Water must stay out of a motor's connection box, whose steel cover is taken off for service. The box rim and cover share an outline 109 mm wide, from 101 mm above the shaft axis to 58 mm below it, with R70 arches at top and bottom and R10 corners. The rim is 3.5 mm wide, less a 0.4 mm chamfer on both edges, and swells to a 6 mm radius round five M5 screws at (0, 94), (±47, 39) and (±46.5, –30), measured from the axis. Round each screw an 8 mm metal ring, 2 mm long, fixes the gap between rim and cover; the rings should stay with this part when the cover comes off. Production is 2,000 a year.

The gap is fixed at 2 mm, so the seal must be soft enough to close under five widely spaced screws. Closed-cell sponge, 3 mm thick, is squeezed by a third and doesn't soak up water. It is flat with plain edges, so a steel-rule die cuts it in one stroke.

The strip is 6 mm wide on a 3.5 mm rim. The extra width lies inside, so the rim stays covered if the strip is laid a little off. Round the screws it widens to a 7 mm radius, which leaves about 3 mm of sponge round each hole.

The holes are 7.8 mm for the 8 mm rings. The sponge grips them, and gasket and rings can be handled as one piece.

The part in CadQuery (millimetres):

```python
"""Cover gasket."""

import math
import cadquery as cq

BOX_W, BOX_TOP, BOX_BOTTOM = 109, 101, 58  # top and bottom from the shaft axis
BOX_ARCH_R, BOX_CORNER_R = 70, 10
COVER_SCREWS = [(0, 94), (47, 39), (-47, 39), (46.5, -30), (-46.5, -30)]
GASKET_T = 3
GASKET_W = 6
STOP_D, STOP_GRIP, GASKET_LOBE_R = 8, 0.2, 7  # rings in the gasket, through which the screws clamp and earth the cover
NOOK_R = 4


def box_outline(inset=0):
    """Two arches joined by straight sides."""
    half, r = BOX_W / 2 - inset, BOX_ARCH_R - inset
    rise = math.sqrt(r * r - half * half)
    top, bottom = BOX_TOP - BOX_ARCH_R + rise, BOX_ARCH_R - BOX_BOTTOM - rise
    return (
        cq.Workplane("XY")
        .moveTo(half, top)
        .threePointArc((0, BOX_TOP - inset), (-half, top))
        .lineTo(-half, bottom)
        .threePointArc((0, inset - BOX_BOTTOM), (half, bottom))
        .close()
    )


def box_opening(inset, lobe):
    """The room inside a rim of that width, with a lobe round each cover screw."""
    opening = box_outline(inset).extrude(GASKET_T)
    for x, y in COVER_SCREWS:
        outward = cq.Plane(origin=(x, y, 0), xDir=(x, y, 0), normal=(0, 0, 1))
        opening = opening.cut(cq.Workplane(outward).circle(lobe).extrude(GASKET_T))
    return opening.edges("|Z").fillet(NOOK_R)


gasket = (
    box_outline()
    .extrude(GASKET_T)
    .edges("|Z")
    .fillet(BOX_CORNER_R)
    .cut(box_opening(GASKET_W, GASKET_LOBE_R))
)
stops = (
    cq.Workplane("XY")
    .pushPoints(COVER_SCREWS)
    .circle((STOP_D - STOP_GRIP) / 2)
    .extrude(GASKET_T)
)

result = gasket.cut(stops)
```
